Please design the rod of a 63 mm bore, 200 mm stroke air cylinder. Datum: the piston's front face.

Ahead of it:
- a sleeve of 15 mm bore, 0 to 80 mm, which must bear on the rod at its far end;
- a bronze bush and a lip seal for a 20 mm f8 rod;
- the rod's tip at 376 mm, with an M18 x 1.5 thread, 32 mm usable, for the customer's coupling. Give a spanner a hold. Drawn in, the lip seal reaches to 54 mm from the tip.

Behind it:
- the piston, 34 mm long, 15 mm bore;
- a ring with a 15 mm bore 11 mm deep, then M14 x 1.5 to 30 mm deep. Screwed up, it clamps piston and sleeve with 21 kN.

The rod pushes 3.1 kN at full stroke, when the whole cylinder is a pin-ended column 716 mm long. Braking loads it with 8.8 kN either way. An outside guide takes side loads. We build 600 a year.

C45 bar is turned at both ends, ground and hard chromed. The chrome gives the lip seal a smooth, hard track. The body is machined to 19.92 mm, so that it is 20 f8 once 25 microns of chrome are on. The stem and both threads are masked: chrome would bring the stem to 15.02 mm, too big for the 15 mm bores.

Buckling is no worry: π² x 210,000 x 7,854 / 716² = 32 kN, ten times the push and 3.6 times the 8.8 kN of braking.

At 296 mm from the tip the rod steps down to a 14.97 mm stem. The shoulder carries the sleeve, and the stem centres sleeve, piston and the mouth of the rear ring. The tail is M14 x 1.5 and reaches 27 mm into that ring, for about 15 mm of engaged thread. The 21 kN clamp puts 168 MPa on its 125 mm², and it exceeds the 8.8 kN of braking, so the stack never opens.

The spanner flats, 16 mm across, lie 35 to 44 mm from the tip, where the rod is still 18 mm thick. They stay clear of the lip seal when the rod is drawn in. They leave 243 mm², which the 8.8 kN of braking loads with 36 MPa. Behind them, from 44 to 46.6 mm, a turned 20 degree cone leads the lip seal onto the body at assembly. The lip is 19.2 mm across when free, so it passes over the flats without touching their edges. Flats 18 mm across, with the cone right behind the thread, would cut through the cone and end in a square step 0.96 mm high, which can nick the lip.

The model, in CadQuery:

```python
"""Piston rod: z runs from its tip to its tail, and the piston's front face lies at z = 376."""

from math import radians, tan
import cadquery as cq

STROKE = 200
SLIP = 0.03
CHROMED = 0.08  # f8 once 25 microns of chrome are on
SEAL_LEAD_ANGLE = 20
TUBE_L = 274
BLOCK_L = 76
EDGE = 1
SPIGOT_L = 13
ROD_D, ROD_OUT = 20, 80
ROD_THREAD = 18
ROD_PITCH = 1.5
ROD_END_L = 35
FLATS_AF, FLATS_L = 16, 9  # below the thread's diameter, so that the lip seal passes over them untouched
STEM_D, STEM_PILOT_L = 15, 6  # centres the sleeve, the piston and the rear ring
TAIL_THREAD = 14
TAIL_L = 21
RING_L = 80
SPACER_L = 7
PISTON_L = TUBE_L - 2 * (SPIGOT_L + SPACER_L) - STROKE
PISTON_Y = BLOCK_L + SPIGOT_L + SPACER_L + STROKE
SHOULDER_Z = ROD_OUT + PISTON_Y - RING_L
ROD_L = SHOULDER_Z + RING_L + PISTON_L + STEM_PILOT_L + TAIL_L


def half_section(*corners):
    """The sketch of a body of revolution about z, from its corners as (diameter, z)."""
    return cq.Workplane("XZ").polyline([(d / 2, z) for d, z in corners]).close()


def taper_length(large, small, angle):
    """Length of a cone between two diameters, at that angle to its axis."""
    return (large - small) / 2 / tan(radians(angle))


d, stem = ROD_D - CHROMED, STEM_D - SLIP
rod = half_section(
    (0, 0), (ROD_THREAD - 2 * ROD_PITCH, 0), (ROD_THREAD, ROD_PITCH), (ROD_THREAD, ROD_END_L + FLATS_L),
    (d, ROD_END_L + FLATS_L + taper_length(d, ROD_THREAD, SEAL_LEAD_ANGLE)), (d, SHOULDER_Z), (stem, SHOULDER_Z),
    (stem, ROD_L - TAIL_L - taper_length(stem, TAIL_THREAD, SEAL_LEAD_ANGLE)), (TAIL_THREAD, ROD_L - TAIL_L),
    (TAIL_THREAD, ROD_L - EDGE), (TAIL_THREAD - 2 * EDGE, ROD_L), (0, ROD_L),
).revolve(360, (0, 0, 0), (0, 1, 0))

# Spanner flats
flats = (
    cq.Workplane("XY", origin=(0, 0, ROD_END_L))
    .rarray(FLATS_AF + ROD_D, 1, 2, 1)
    .rect(ROD_D, ROD_D)
    .extrude(FLATS_L)
)

result = rod.cut(flats)
```
